This piece clamps a drone's round arm tube down into the cradle of its motor pod, from above. Take x = 0 at the rotor's axis and z = 0 at the tube's: the tube is of carbon fibre, 40 mm in diameter with a 1.5 mm wall, and ends at x = −53, the pod's cradle supports it from below from x = −96 with its joint face at z = −0.5, and the pod's neck begins at x = −50, 44.6 mm wide and 11.5 high. From z = 13 up, the motor's bell, 87 mm in diameter, spins about the rotor's axis. M3 threads in the cradle wait at x = −89 and −78, y = ±23.6; the rotor lifts with up to 157 N at x = 0, outdoors, and 9,000 pieces are needed a year.

Lift tips the pod, so the cap is pressed hardest at its far end: 157 × 53 / 43 = 194 N if it bears only at the ends. The shell is therefore thickest there, 3.5 mm, and tapers to 2.3 toward the pod.

Its joint face stays 1 mm from the cradle's, so the screws squeeze the tube and not the faces. The screws stand only 3.6 mm from the tube's surface, in ears 11 mm tall that are joined to the shell, which keeps its bending small. A 3 mm flange ties the ears together, and the inner corners have 0.8 mm fillets.

Die casting in A380 suits 9,000 a year and needs no machining here. The casting is painted all over, its bore too, as bare aluminium corrodes against carbon fibre in the wet. The screw holes are cored from both faces and meet at a waist of 3.2 mm. A closed end reaches over the neck and covers the tube's end; it stops 2.9 mm short of the spinning bell.

CAD program (CadQuery, mm):

```python
"""Clamp cap."""

from math import hypot, radians, tan
import cadquery as cq

DRAFT = 1
DIE_DRAFT = 2
DIE_CORE_DRAFT = 3
CLEAR = {2: 2.4, 3: 3.4, 4: 4.5, 5: 5.5, 6: 6.6}  # clearance holes
CARBON_D = 40
POD_TOP = 11.5
CRADLE_START, CRADLE_END, CRADLE_R, CLAMP_GAP = -96, -50, 22.3, 1
CLAMP_X, CLAMP_Y = (-89, -78), 23.6  # the screws stand close to the tube in tall ears, so that they hardly bend the shells; they are tightened crosswise to 0.8 N m
CLAMP_SCREWS = [(x, y) for x in CLAMP_X for y in (-CLAMP_Y, CLAMP_Y)]
CLAMP_EAR_D, CLAMP_EAR_Z, CLAMP_FLANGE, CLAMP_FLANGE_END = 8.2, 11.5, 3, -71
CLAMP_MOUTH_R, CLAMP_TAPER_END, CLAMP_ROOT = 23.5, -58, 0.8


def slope(angle):
    return tan(radians(angle))


def drafted(x0, x1, width, z0, z1, draft=DRAFT):
    """A block from z0 to z1 with its sides leaning in."""
    return (
        cq.Workplane("XY", origin=((x0 + x1) / 2, 0, z0))
        .rect(x1 - x0, width)
        .extrude(z1 - z0, taper=draft)
    )


CLAMP_WAIST = (CLAMP_GAP / 2 + CLAMP_EAR_Z) / 2


def half_tube(d, end):
    """A half round along x, above the clamp's joint, with drafted ends."""
    return (
        cq.Workplane("YZ", origin=(CRADLE_START - 3, 0, 0))
        .circle(d / 2)
        .extrude(end + 1 - (CRADLE_START - 3))
        .intersect(drafted(CRADLE_START - 2, end, 80, CLAMP_GAP / 2, 30, DIE_DRAFT))
    )


def is_root(edge):
    """Whether an edge lies where an ear or the flange's top meets its neighbour."""
    middle = edge.Center()
    if middle.z < CLAMP_FLANGE or not CRADLE_START + 1 < middle.x < CLAMP_FLANGE_END - 0.5:
        return False
    on_shell = all(
        abs(hypot(p.y, p.z) - CLAMP_MOUTH_R) < 0.001
        for p in (edge.startPoint(), edge.endPoint())
    )
    at_ear_foot = middle.z < CLAMP_FLANGE + 1 and abs(middle.y) < 27
    return on_shell or at_ear_foot


def clamp_half(end):
    """One side of the pod's clamp before its bore is taken out: a shell that thickens toward its mouth, with a flange and four webbed ears."""
    joint, reach = CLAMP_GAP / 2, CLAMP_Y + CLAMP_EAR_D / 2
    shell = (
        cq.Workplane("XY")
        .polyline([
            (CRADLE_START - 1, 0),
            (CRADLE_START - 1, CLAMP_MOUTH_R),
            (CLAMP_FLANGE_END + 1, CLAMP_MOUTH_R),
            (CLAMP_TAPER_END, CRADLE_R),
            (end + 1, CRADLE_R),
            (end + 1, 0),
        ])
        .close()
        .revolve(360, (0, 0, 0), (1, 0, 0))
    )
    flange_start = CRADLE_START + 0.5
    flange_sketch = (
        cq.Sketch()
        .rect(CLAMP_FLANGE_END - flange_start, 2 * (reach + 1.1))
        .vertices()
        .fillet(4)
    )
    flange = (
        cq.Workplane("XY", origin=((flange_start + CLAMP_FLANGE_END) / 2, 0, 0))
        .placeSketch(flange_sketch)
        .extrude(joint + CLAMP_FLANGE, taper=DIE_DRAFT)
    )
    ears = (
        cq.Workplane("XY")
        .pushPoints([(x, 0) for x in CLAMP_X])
        .slot2D(2 * reach, CLAMP_EAR_D, 90)
        .extrude(CLAMP_EAR_Z, taper=DIE_DRAFT)
    )
    return (
        shell.union(flange)
        .union(ears)
        .intersect(drafted(CRADLE_START, end, 80, joint, 30, DIE_DRAFT))
        .edges()
        .filter(is_root)
        .fillet(CLAMP_ROOT)
    )


def neck_room():
    """What the cap leaves free for the neck of the base."""
    return drafted(CRADLE_END - 0.3, 0, 60, 0, POD_TOP + 0.4, DIE_CORE_DRAFT)


pegs = (
    cq.Workplane("XY", origin=(0, 0, CRADLE_R - 2))
    .pushPoints([(-84, 0), (-65, 0)])
    .circle(6)
    .extrude(CLAMP_MOUTH_R + 0.5 - (CRADLE_R - 2), taper=10)
)

cap = (
    clamp_half(CRADLE_END + 4)
    .union(pegs)
    .cut(half_tube(CARBON_D, CRADLE_END + 1))
    .cut(neck_room())
)

# cored from both ends
hole_r = (CLEAR[3] + 0.6) / 2
waist_r = hole_r - (CLAMP_EAR_Z - CLAMP_WAIST) * slope(4)
screw_hole = (
    cq.Workplane("XZ")
    .polyline([
        (0, CLAMP_GAP / 2),
        (hole_r, CLAMP_GAP / 2),
        (waist_r, CLAMP_WAIST),
        (hole_r, CLAMP_EAR_Z),
        (0, CLAMP_EAR_Z),
    ])
    .close()
    .revolve(360, (0, 0, 0), (0, 1, 0))
)
for x, y in CLAMP_SCREWS:
    cap = cap.cut(screw_hole.translate((x, y, 0)))

result = cap
```
